- Closes the top of a drone's body and carries its two battery packs over an open hatch.
- Datum: body centre on the top plate's upper face; x left, y aft, mm.
- Packs: 60 x 150, centred at (±42, 5), held by 25 mm straps. In a hard landing each presses with 310 N.
- Plugs under the hatch stand 2.5 above the datum face and must not be touched.
- M3 posts, 8 high: (±42, ±73), (0, ±85).
- M3 threads at plate level: (±15.5, 163), (±87, ±54), (±12.2, -150), (±12.2, -140.5).
- 24 frame bolts with heads 5.5 across and 3 high stay tight when the cover comes off: 18.5 either side of each arm's axis, at 91 and 122 (arms at 0 and 180 degrees) or 100 and 131 (±61.5 and 180 ± 61.5).
- Two more screw heads, 5.7 across and 1.65 high, stand on the datum face at (±31.5, 159).
- Battery sockets, 21 x 11 with the corners toward the middle bevelled by 2.75, rise through at (±19, 138); a USB plug enters at (0, 7).
- Warm air must escape. Dust, sun, 0 to 40 °C. 300 a year.

Nothing supports the packs over the hatch except this piece, so it is a raised deck of 3 mm polycarbonate, which bends without cracking. Sun embrittles plain polycarbonate, so the sheet must be a UV-stabilised grade. The deck's underside is 8 mm up, level with the posts, and so 5.5 mm over the plugs. The straps run beneath it, over some of the plugs, and webbing 2 mm thick leaves 3.5 mm. I estimate about 3 mm of sag in a hard landing, still to be tested with the straps on: only 0.5 mm is to spare.

At 300 a year one raised forming tool is enough. Sloping sides let the sheet draw over it, and a router then cuts the outline and openings.

Eight slots of 30 x 3.5 mm take the straps, in pairs either side of each pack. Three vent slots lie over each arm's root. Sixteen of the frame bolts' heads stand in 6.6 mm holes, so the cover lifts off past them; the other eight lie under its raised part, below holes of the same size for the key. Its ten lower screws sit on flat spot faces of the same size, because the formed surface slopes near some of them. The USB window lies between the packs. The cover narrows to 38 mm at the tail, so its slanted edges pass the two screw heads there by 0.8 mm. At the top plate's 42 mm they would pass by only 0.15 mm, less than the play in the screw holes.

The part in CadQuery (millimetres):

```python
"""Cover."""

import math
import cadquery as cq

CORNER_ANGLE = 61.5
ROTORS = [
    ("front left", -CORNER_ANGLE, -1, 57),
    ("left", 0, 1, 1),
    ("rear left", CORNER_ANGLE, -1, 55),
    ("rear right", 180 - CORNER_ANGLE, 1, -1),
    ("right", 180, -1, 57),
    ("front right", 180 + CORNER_ANGLE, 1, 1),
]
ARM_ANGLES = [rotor[1] for rotor in ROTORS]
CLEAR_M3 = 3.2
CLAMP_BOLT, CLAMP_PITCH = 18.5, 31
SIDE_ROOT, CORNER_ROOT = 91, 100  # along an arm, from the centre to the inner frame bolts
NOSE_Y, TAIL_Y = -162, 168
LOBE_EDGE, LOBE_HALF = 5.5, 23.5
WAIST = [(86.5, 84, 60), (97, 48, 30)]  # x, y, corner radius
PLATE_NOSE = [(21, NOSE_Y, 5), (26, -152, 10), (30, -136, 6)]
PLATE_TAIL = [(37, 134, 4), (37, 164.5, 5), (24, 164.5, 3), (21, TAIL_Y, 3)]
WAIST_POST = (87, 54)
COVER_T, HUMP_H = 3, 8  # the deck alone carries the packs across the hatch
COVER_NOSE = [(24, -155, 5), (26.5, -148, 10), PLATE_NOSE[-1]]
COVER_TAIL = [PLATE_TAIL[0], (36, 148, 12), (19, TAIL_Y, 5)]  # narrower than the plate, to clear the two screw heads beside it
HUMP_FOOT = [(25, -135, 12), (34, -113, 25), (57, -99, 20), (83, -80, 16), (83, 86, 18), (57, 102, 20), (37, 117, 18), (33, 158, 17)]
HUMP_DECK = [(14, -124, 9), (21, -100, 25), (40, -80, 30), (74, -70, 9), (74, 80, 9), (40, 88, 30), (29, 108, 20), (27, 150, 10)]
HUMP_LEVELS = [(-1, -0.08, 0.55), (5.3, 0.5, 0.35), (HUMP_H, 1, 0.2)]  # height, share of the way from foot to deck, share of the wall by which the outside is wider
RIDGE_ROWS = [(-96.5, 18, HUMP_H - 0.6, HUMP_H - 0.3), (-102, 18, HUMP_H - 0.6, HUMP_H + 3.2), (-122, 13, HUMP_H - 1.2, HUMP_H + 2.4), (-146, 1.5, -0.7, -0.3)]  # y, half width, eaves, crest
RIDGE_SPREAD = (0.6, 0.3)  # shares of the wall by which its outside is wider, and longer at the back
VENT_LONG, VENT_W, VENT_PITCH, VENT_FAN = 21, 3.5, 7, 7
STRAP_LONG, STRAP_W, STRAP_X, STRAP_Y = 30, 3.5, (9, 74.5), 31  # for 25 mm webbing
CROSS_SLOT_LONG, CROSS_SLOT_Y = 23, (92, -94)
USB_WINDOW, USB_Y = (13, 18), 7
BOLT_WELL_D = 6.6  # the cover lifts off over the heads of the frame bolts
SCREW_SEAT_D = 6.6  # spot faces for the cover's own screws
PAD_X, PAD_Y = 42, 5
DECK_POST_Y, SPINE_POST_Y = 73, 85
SOCKET_X, SOCKET_Y = 19, 138
SOCKET_LONG = 21
SOCKET_W = 11
CAMERA_W = 28
CAMERA_Y = -183
DAMPER_GAP = 1.2
CHEEK_T = 2
CHEEK_SCREWS, CHEEK_SCREW_Z = (33, 42.5), 5
CHEEK_X = CAMERA_W / 2 + DAMPER_GAP + CHEEK_T
RAIL_X = 15.5
BOOM_BOLT_Y = -5


def polar(angle, out, across=0):
    a = math.radians(angle)
    return out * math.cos(a) - across * math.sin(a), out * math.sin(a) + across * math.cos(a)


def is_side(angle):
    return angle % 180 == 0


def root(angle):
    return SIDE_ROOT if is_side(angle) else CORNER_ROOT


def both(x, y):
    return [(x, y), (-x, y)]


def corners(x, y, centre=(0, 0)):
    return [(centre[0] + i * x, centre[1] + j * y) for i, j in ((1, 1), (-1, 1), (-1, -1), (1, -1))]


def mirrored(half):
    """A whole outline from its half on +x."""
    return [*half, *((-x, y, r) for x, y, r in reversed(half))]


CLAMP_BOLTS = [polar(a, root(a) + x, s * CLAMP_BOLT) for a in ARM_ANGLES for x in (0, CLAMP_PITCH) for s in (1, -1)]
BOOM_BOLTS = both(RAIL_X, TAIL_Y + BOOM_BOLT_Y)
WAIST_POSTS = corners(*WAIST_POST)
CHEEK_HOLES = [p for y in CHEEK_SCREWS for p in both(CHEEK_X - CHEEK_SCREW_Z, CAMERA_Y + y)]
FLANGE_HOLES = BOOM_BOLTS + WAIST_POSTS + CHEEK_HOLES
DECK_POSTS = [*corners(PAD_X, DECK_POST_Y), (0, SPINE_POST_Y), (0, -SPINE_POST_Y)]
STRAP_SLOTS = [p for x in STRAP_X for p in corners(x, STRAP_Y, (0, PAD_Y))]


def rounded(points):
    """A closed wire from corners (x, y, radius)."""
    face = cq.Face.makeFromWires(cq.Wire.makePolygon([cq.Vector(x, y, 0) for x, y, _ in points], close=True))
    for x, y, r in points:
        if r:
            corner = min(face.Vertices(), key=lambda v: math.hypot(v.X - x, v.Y - y))
            face = face.fillet2D(r, [corner])
    return face.outerWire()


def prism(wire, height):
    return cq.Workplane("XY").add(wire).toPending().extrude(height)


def body_outline(nose, tail):
    edge = CORNER_ROOT + CLAMP_PITCH + LOBE_EDGE
    rear = [(SIDE_ROOT + CLAMP_PITCH + LOBE_EDGE, LOBE_HALF, 8), *reversed(WAIST),
            (*polar(CORNER_ANGLE, edge, -LOBE_HALF), 5), (*polar(CORNER_ANGLE, edge, LOBE_HALF), 10)]
    return rounded(mirrored([*nose, *((x, -y, r) for x, y, r in reversed(rear)), *rear, *tail]))


def vent_slots(angle):
    """Three slots over an arm's root that draw together outward."""
    slots = cq.Workplane("XY")
    for k in (-1, 0, 1):
        x, y = polar(angle, root(angle) + CLAMP_PITCH / 2, k * VENT_PITCH)
        slots = slots.moveTo(x, y).slot2D(VENT_LONG, VENT_W, angle - k * VENT_FAN)
    return slots.extrude(2 * HUMP_H)


def keyed(long, wide, play=0.0):
    """An XT connector's section; its bevelled end, the minus pole, lies toward -x."""
    x, y, bevel, r = long / 2 + play, wide / 2 + play, wide / 4, wide / 8
    return rounded([(x, -y, r), (x, y, r), (bevel - x, y, r), (-x, y - bevel, r), (-x, bevel - y, r), (bevel - x, -y, r)])


def socket_outline(play=0.0):
    return keyed(SOCKET_LONG, SOCKET_W, play)


def drill(points, d, z=0, depth=2 * HUMP_H):
    return cq.Workplane("XY", origin=(0, 0, z)).pushPoints(points).circle(d / 2).extrude(depth)


def hump(wall=0):
    """The room under the battery deck and under the spines to nose and tail."""
    sections = []
    for z, share, spread in HUMP_LEVELS:
        half = [tuple(a + (b - a) * share for a, b in zip(foot, deck)) for foot, deck in zip(HUMP_FOOT, HUMP_DECK)]
        outline = rounded(mirrored(half))
        if wall:
            outline = outline.offset2D(spread * wall, "arc")[0]
        sections.append(outline.translate(cq.Vector(0, 0, z)))
    return cq.Workplane(obj=cq.Solid.makeLoft(sections))


def ridge(wall=0):
    """The room under the two facets that meet along the nose."""
    sections, (spread, back) = [], (share * wall for share in RIDGE_SPREAD)
    for k, (y, half, eaves, crest) in enumerate(RIDGE_ROWS):
        y += back if k < 2 else 0
        side = [(half + spread + 2, y, -1), (half + spread, y, eaves)]
        points = [*side, (0, y, crest), *((-px, py, pz) for px, py, pz in reversed(side))]
        sections.append(cq.Wire.makePolygon([cq.Vector(*p) for p in points], close=True))
    return cq.Workplane(obj=cq.Solid.makeLoft(sections, True))


outline = body_outline(COVER_NOSE, COVER_TAIL)
part = (
    prism(outline, COVER_T)
    .union(hump(COVER_T).translate((0, 0, COVER_T)))
    .union(ridge(COVER_T).translate((0, 0, COVER_T)))
    .intersect(prism(outline, 2 * HUMP_H))
    .cut(hump())
    .cut(ridge())
)

for a in ARM_ANGLES:
    part = part.cut(vent_slots(a))

strap_slots = cq.Workplane("XY").pushPoints(STRAP_SLOTS).slot2D(STRAP_LONG, STRAP_W, 90).extrude(2 * HUMP_H)
cross_slots = (
    cq.Workplane("XY")
    .pushPoints([(0, y) for y in CROSS_SLOT_Y])
    .slot2D(CROSS_SLOT_LONG, STRAP_W)
    .extrude(2 * HUMP_H)
)
usb_window = cq.Workplane("XY").center(0, USB_Y).rect(*USB_WINDOW).extrude(2 * HUMP_H).edges("|Z").fillet(2)
part = part.cut(strap_slots).cut(cross_slots).cut(usb_window)

socket = prism(socket_outline(0.4), 2 * HUMP_H)
part = part.cut(socket.translate((SOCKET_X, SOCKET_Y, 0)))
part = part.cut(socket.rotate((0, 0, 0), (0, 0, 1), 180).translate((-SOCKET_X, SOCKET_Y, 0)))

part = (
    part.cut(drill(FLANGE_HOLES + DECK_POSTS, CLEAR_M3))
    .cut(drill(FLANGE_HOLES, SCREW_SEAT_D, COVER_T, HUMP_H))
    .cut(drill(CLAMP_BOLTS, BOLT_WELL_D))
)

result = part
```
